A folding drone arm needs an end piece for its outer tube. Origin: the fixed fork's flange face on the arm's axis; x outward, y left, z up.

The carbon tube, 30 x 27, starts at x 4. The fork's half-round seat on the +y side has a radius of 17.1 at x 0 and 17.6 at x 48. The pivot is vertical at (-7, -30), a bush 7 across between lugs 33 apart. The flange is recessed 4.2 deep from y -9.3 outward, and 14.5 deep beyond y -22.

A lock sleeve screws over both halves: pitch 8, three turns from x 7, diameters 40 and 43, a 30 degree cone from x 44.4. Its O-ring rubs on a 35 mm cylinder at x 51 to 54. Three leads run through.

The rotor lifts 100 N at x 373.5 and must stand upright, true to a 3 mm hole drilled across the tube along y at x 15. 6,000 a year, in spray.

The piece must fill the fork's seat, carry the missing half of the thread and hold the tube. It is moulded in PA6-GF30, with a slide for the tube's socket.

The socket takes 60 mm of tube. Six ribs centre it at 30.1 mm. Between them the bore widens toward its mouth, which gives the core its draft and leaves room for epoxy. On the side of the fork's seat, the wall round the tube is about 2 mm.

On the +y side the barrel tapers like the seat, and on the -y side it carries the half thread. The flat faces of the seam stay 0.15 mm open, so the sleeve's pull wedges the barrel into its seat before they can touch.

An ear, 32.6 mm high, reaches back through the flange's recess to the pivot, with 0.2 mm of play at each lug. Its 7.1 mm pivot hole and the 3 mm cross hole are drilled in one jig, square to each other. A pin through the cross hole holds the tube upright while the epoxy cures, and backs up the bond.

The model, in FreeCAD:

```python
"""Plug."""

import math
import FreeCAD as App
import Part
from FreeCAD import Vector

UP = Vector(0, 0, 1)
DOWN = Vector(0, 0, -1)
LEFT = Vector(0, 1, 0)
BOTH = (1, -1)
ALONG = App.Placement(Vector(), App.Rotation(Vector(1, 1, 1), 120))  # the z of ALONG runs along an arm
DRAFT = 0.7
OUTER_D = 30
OUTER_WALL = 1.5
OUTER_FROM = 334
LEAD_IN = 1
FLANGE_X = 330
PIVOT = (-7, -30)
LUG_GAP = 33
BUSH_D = 7
EAR_NECK = (-3.9, 4.2)
EAR_ROOT = -9.6
TONGUE_L, TONGUE_R, SEAT_R, PLUG_L, PLUG_NOSE_R = 48, 20, (17.1, 17.6), 64, 17.5
SEAM = 0.15  # the plug stops in the tongue's tapered seat; its end and the seam between the two half threads stay this far open
BOND_LINE, BOND_RIBS = 0.05, 6  # ribs in the plug centre the tube, and epoxy fills the room between them
ARM_PIN_X = 15
ARM_PIN_D = 3
PITCH = 8
TURNS = 3
THREAD_FROM = 7
THREAD_R = 21.5
THREAD_TIP = 1.8
CONE_FROM, CONE_ANGLE = 44.4, 30  # the sleeve draws up on one cone, half on the tongue and half on the plug, and wedges the plug into its seat


def tan(angle):
    return math.tan(math.radians(angle))


def along(shape):
    """The shape with its z axis laid along the arm."""
    return shape.transformed(ALONG.toMatrix())


def outline(points, z=0, inset=0):
    """A wire at height z through counterclockwise corners (x, y, radius), moved inwards by the inset."""
    corners = []
    for i, (x, y, r) in enumerate(points):
        before, after = points[i - 1], points[(i + 1) % len(points)]
        u = Vector(x - before[0], y - before[1], 0).normalize()
        v = Vector(after[0] - x, after[1] - y, 0).normalize()
        turn = math.atan2(u.cross(v).z, u.dot(v))
        p = Vector(x, y, z) + Vector(-u.y - v.y, u.x + v.x, 0) * (inset / (1 + u.dot(v)))
        if r:
            r -= math.copysign(inset, turn)
            t = r * math.tan(abs(turn) / 2)
            middle = p + (v - u).normalize() * (r / math.cos(turn / 2) - r)
            corners.append((p - u * t, middle, p + v * t))
        else:
            corners.append((p, None, p))
    edges = []
    for i, (start, middle, end) in enumerate(corners):
        if middle is not None:
            edges.append(Part.Arc(start, middle, end).toShape())
        edges.append(Part.LineSegment(end, corners[(i + 1) % len(corners)][0]).toShape())
    return Part.Wire(edges)


def peg(d, z0, z1, x=0, y=0, draft=0):
    """A cylinder or cone, d across at z0."""
    base, way, h = Vector(x, y, z0), UP if z1 > z0 else DOWN, abs(z1 - z0)
    if draft:
        return Part.makeCone(d / 2, d / 2 - h * tan(draft), h, base, way)
    return Part.makeCylinder(d / 2, h, base, way)


def both_ways(points, height, draft=1):
    """A prism drafted up and down from the parting line."""
    upper = Part.makeLoft([outline(points), outline(points, height, height * tan(draft))], True, True)
    return [upper, upper.mirror(Vector(0, 0, 0), UP)]


def helix_turns(foot, tip, width, first, count, pitch=PITCH, start=THREAD_FROM, angle=60):
    """Turns of a coarse thread about z, as wide as this at the tip radius."""
    flank = abs(tip - foot) * tan(angle / 2)
    corners = [(foot, -width / 2 - flank), (tip, -width / 2), (tip, width / 2), (foot, width / 2 + flank)]
    section = Part.makePolygon([Vector(r, 0, z) for r, z in corners + corners[:1]])
    helix = Part.Wire(Part.makeHelix(pitch, pitch, tip).Edges)
    turn = helix.makePipeShell([section], True, True)
    return [turn.translated(Vector(0, 0, start + pitch * k)) for k in range(first, first + count)]


def threaded_barrel():
    """The thread that tongue and plug share, half each."""
    barrel = peg(2 * TONGUE_R, 0, CONE_FROM)
    cone = Part.makeCone(TONGUE_R, 17, (TONGUE_R - 17) / tan(CONE_ANGLE), Vector(0, 0, CONE_FROM))
    turns = helix_turns(TONGUE_R - 0.4, THREAD_R, THREAD_TIP, 0, TURNS)
    return [along(s) for s in [barrel, cone, *turns]]


def tongue_seat():
    return along(Part.makeCone(SEAT_R[0], SEAT_R[1], TONGUE_L))


EAR_HALF = LUG_GAP / 2 - 0.2
PLUG_BORES = [
    Part.makeCylinder((BUSH_D + 0.1) / 2, 2 * EAR_HALF + 2, Vector(*PIVOT, EAR_HALF), DOWN),
    Part.makeCylinder(ARM_PIN_D / 2, THREAD_R + TONGUE_R - 1, Vector(ARM_PIN_X, -THREAD_R, 0), LEFT),
]


def plug_bore(end=PLUG_L):
    """The tube's socket, drafted between its ribs, and the wires' way behind it."""
    start, tight = OUTER_FROM - FLANGE_X, OUTER_D + 2 * BOND_LINE
    rib = Part.makeBox(OUTER_D / 2 + 1, 1.2, PLUG_L - 2 * LEAD_IN - start, Vector(OUTER_D / 2 - 1, -0.6, start))
    ribs = [rib.rotated(Vector(0, 0, 0), UP, 30 + 360 * k / BOND_RIBS) for k in range(BOND_RIBS)]
    room = peg(tight + 0.1, start, end, draft=-0.5).cut(ribs)
    room = room.multiFuse([peg(tight, start, PLUG_L), peg(OUTER_D - 2 * OUTER_WALL, start, EAR_NECK[0] - 2, draft=1)])
    return along(room.removeSplitter())


def plug_moulding():
    (px, py), (back, front) = PIVOT, EAR_NECK
    ear = [(front, EAR_ROOT, 0), (back, EAR_ROOT, 0), (back, -19.4, 4), (back - 4, -22.6, 4), (px - 6.5, py + 6.5, 5), (px - 6.5, py - 6.5, 6), (px + 6, py - 6.5, 6), (front, -26, 6)]
    cores = [(2.6, 0, -13, 9.5), (2.6, 0, -17.6, 0), (2.6, -1.4, -22.8, 0), (2.6, px + 6.6, py + 2.8, 0), (BUSH_D - 0.4, px, py, 0)]

    nose = along(peg(2 * PLUG_NOSE_R, TONGUE_L, PLUG_L - 2))
    nose_end = along(Part.makeCone(PLUG_NOSE_R, PLUG_NOSE_R - 0.7, 2, Vector(0, 0, PLUG_L - 2)))
    half = Part.makeBox(TONGUE_L, 30 - SEAM, 60, Vector(0, -30, -30))
    half_thread = [half.common(s) for s in threaded_barrel()]
    part = tongue_seat().multiFuse([nose, nose_end, *half_thread]).removeSplitter()

    slope = SEAM + 30 * tan(DRAFT)
    end = [(-1, 30), (slope, 30), (SEAM, 0), (slope, -30), (-1, -30), (-1, 30)]
    end_face = Part.Face(Part.makePolygon([Vector(x, -30, z) for x, z in end]))
    part = part.cut(end_face.extrude(Vector(0, 60, 0))).removeSplitter()

    part = part.multiFuse(both_ways(ear, EAR_HALF, DRAFT)).removeSplitter()
    collar = along(Part.makeCone(TONGUE_R + 2.4, TONGUE_R - 1, 2.6, Vector(0, 0, front - 1)))
    root = Part.makeBox(2 * front, EAR_ROOT + 30, 2 * (EAR_HALF - 1), Vector(0, -30, 1 - EAR_HALF))
    part = part.fuse(collar.common(root)).removeSplitter()

    part = part.cut([peg(d, s * EAR_HALF, s * z, x, y, DRAFT) for d, x, y, z in cores for s in BOTH])
    return part.cut(plug_bore()).removeSplitter()


result = plug_moulding().cut(PLUG_BORES).removeSplitter()
Part.show(result)
```
